- The core of a small direct-drive gimbal motor: it holds the stator outside and the shaft's bearings inside.
- Datum: motor axis, with z = 0 on the rotor side of the housing's wall. The wall is 2.5 mm thick and has a 15 mm bore.
- Stator: 12.5 mm bore, from z = 1.8 to 6.8, bonded.
- Two bearings, 6 x 10 x 3 mm. The shaft's collar meets the front one at z = 7.1, a 12 N spring the rear one at z = −4.
- The wall has M2 threads at 9.9 mm radius (60°, 180°, 300°) for this piece, and at 10.3 mm (0°, 120°, 240°) for a circuit board, which lies at z = −4.3.
- Motor leads pass the wall outside 13.3 mm radius.
- Peak torque 0.13 N·m; 4.6 N hangs on the shaft.
- 1,500 a year.

All the fits here are round and share one axis, so the hub is turned from 6061 bar.

A 25.4 mm flange, 1.5 mm thick, lies against the back of the wall and stays inside the motor leads. A 14.97 mm spigot centres the hub in the wall and ends in a shoulder at z = 1.8, which sets the stator's height. The tube beyond it is 12.46 mm across, for a bonded fit.

The bearings sit at the two ends, the widest spacing that the shaft's faces allow. A 9 mm bore between them leaves a shoulder for each outer ring, against which the spring's preload works.

The hub has three screws of its own, metal on metal, so it doesn't depend on clamping through the board. At peak torque each takes 0.13 / (3 × 0.0099) = 4.4 N. Their heads are countersunk, because the board lies only 0.3 mm away.

CAD program (CadQuery, mm):

```python
"""Stator hub."""

import cadquery as cq

M2_CLEAR = 2.2
M2_SINK = 4.5
HOUSING_WALL = 2.5
HUB_BORE = 15
HUB_FLANGE_D = 25.4
HUB_FLANGE = 1.5
HUB_SCREW_R = 10.3
STATOR_SCREW_R = 9.9
STATOR_BORE = 12.5
STATOR_Z = 1.8
BEARING_D = 10
BEARING_W = 3
FRONT_BEARING = 4.1
BEARING_SEAT = BEARING_D + 0.02
HUB_BACK = -HOUSING_WALL - HUB_FLANGE
TUBE_END = FRONT_BEARING + BEARING_W

# Flange, housing spigot and stator tube
blank = (
    cq.Workplane("XY", origin=(0, 0, HUB_BACK))
    .circle(HUB_FLANGE_D / 2)
    .extrude(HUB_FLANGE)
    .edges("<Z")
    .chamfer(0.2)
    .faces(">Z")
    .workplane()
    .circle((HUB_BORE - 0.03) / 2)
    .extrude(HOUSING_WALL + STATOR_Z)
    .edges(">Z")
    .chamfer(0.3)
    .faces(">Z")
    .workplane()
    .circle((STATOR_BORE - 0.04) / 2)
    .extrude(TUBE_END - STATOR_Z)
)

# Bore with a bearing seat at each end
blank = (
    blank.faces(">Z")
    .workplane()
    .hole(BEARING_D - 1)
    .faces(">Z")
    .workplane()
    .hole(BEARING_SEAT, BEARING_W)
    .faces(">Z")
    .edges()
    .chamfer(0.3)
    .faces("<Z")
    .workplane()
    .hole(BEARING_SEAT, BEARING_W)
    .faces("<Z")
    .edges(cq.selectors.RadiusNthSelector(0))
    .chamfer(0.3)
)

hub = (
    blank.faces("<Z")
    .workplane(origin=(0, 0, 0))
    .polarArray(STATOR_SCREW_R, 60, 360, 3)
    .cskHole(M2_CLEAR, M2_SINK, 90)  # its own screws lie flush under the board
    .faces("<Z")
    .workplane(origin=(0, 0, 0))
    .polarArray(HUB_SCREW_R, 0, 360, 3)
    .hole(M2_CLEAR)
)

result = hub
```
